Between the pan and tilt motors of our rescue drone's camera sits a yoke. It turns with the pan motor and carries the tilt motor.

Datum: pan axis, z = 0 on the pan motor's top face; the lens points to -y.
- Pan motor: 24 mm across, three M2 threads on a 14 mm circle.
- Tilt motor: 24 mm across, axis along x above the pan axis, its fixed foot against a face at x -23.7. It has the same three threads, 3.5 mm deep; its turning part begins 3.7 mm in.
- Camera and holder sweep a 14 mm radius behind the tilt axis. Keep that axis low.
- Pan stops on the base: radius 14 to 19 mm, up to z -1. Something on the yoke must meet them, and it points to -x.
- Tilt: the holder's finger, 3 mm wide, passes the tilt motor's seat at radius 12.6 to 15.6 mm, 15 degrees ahead of upright when level. Stop it just beyond 60 degrees up and 25 down.

Camera, holder and tilt motor weigh about 35 g. 20 a year.

An L is enough for 35 g: a disc on the pan motor and a post at one side for the tilt motor. It is sintered in PA12 lying on its side, so the layers run along both legs and don't part at the corner. A small gusset fills that corner.

The disc is 2.5 mm thick and M2 heads add 2 mm. With the 14 mm sweep above them, the tilt axis needs 18.5 mm. I set it at 19.

The post is 3 mm thick for the sake of its screws. A 6 mm screw enters the motor by 3 mm, which leaves 0.7 mm to the turning part.

A finger hangs 4 mm below the arm and overlaps the pan stops by 3 mm. Two lugs on the post's edge reach out to 15.6 mm radius and catch the holder's finger 2 degrees beyond each end of the tilt.

The part in CadQuery (millimetres):

```python
"""Gimbal yoke."""

import cadquery as cq

M2_CLEAR = 2.4
GIMBAL_D = 24
GIMBAL_H = 10
GIMBAL_PCD = 14
YOKE_T, POST_T, CRADLE_T, TILT_UP = 2.5, 3, 4, 19
CAMERA = 19
CRADLE_X = CAMERA / 2 + 0.2 + CRADLE_T
TILT_RANGE = (-60, 25)
OVERRUN = 2
LUG_W, PAN_LUG_R, PAN_LUG_DROP, TILT_LUG_R, TILT_LUG_ANGLE = 3, (14, 19), 4, (12.6, 15.6), 105

post = -CRADLE_X - GIMBAL_H
tilt = cq.Workplane("YZ", origin=(post, 0, TILT_UP))

yoke = (
    cq.Workplane("XY")
    .circle(GIMBAL_D / 2)
    .extrude(YOKE_T)
    .union(cq.Workplane("XY").center(post / 2, 0).rect(-post, 16).extrude(YOKE_T))
    .union(tilt.center(0, -TILT_UP / 2).rect(16, TILT_UP).extrude(-POST_T))
    .union(tilt.circle(GIMBAL_D / 2).extrude(-POST_T))
)

gusset = (
    cq.Workplane("XZ")
    .polyline([(post, YOKE_T), (post + 3, YOKE_T), (post, YOKE_T + 3)])
    .close()
    .extrude(8, both=True)
)
pan_lug = (
    cq.Workplane("XY")
    .center(-sum(PAN_LUG_R) / 2, 0)
    .rect(PAN_LUG_R[1] - PAN_LUG_R[0], LUG_W)
    .extrude(-PAN_LUG_DROP)
)
yoke = yoke.union(gusset).union(pan_lug)

for s, end in zip((-1, 1), TILT_RANGE):
    tilt_lug = (
        tilt.transformed(rotate=(0, 0, TILT_LUG_ANGLE + end + s * OVERRUN))
        .center(TILT_LUG_R[1] / 2, s * LUG_W)
        .rect(TILT_LUG_R[1], LUG_W)
        .extrude(-POST_T)
    )
    yoke = yoke.union(tilt_lug)

pan_screws = cq.Workplane("XY").polarArray(GIMBAL_PCD / 2, 0, 360, 3).circle(M2_CLEAR / 2).extrude(YOKE_T)
tilt_screws = tilt.polarArray(GIMBAL_PCD / 2, 0, 360, 3).circle(M2_CLEAR / 2).extrude(-POST_T)

result = yoke.cut(pan_screws).cut(tilt_screws)
```
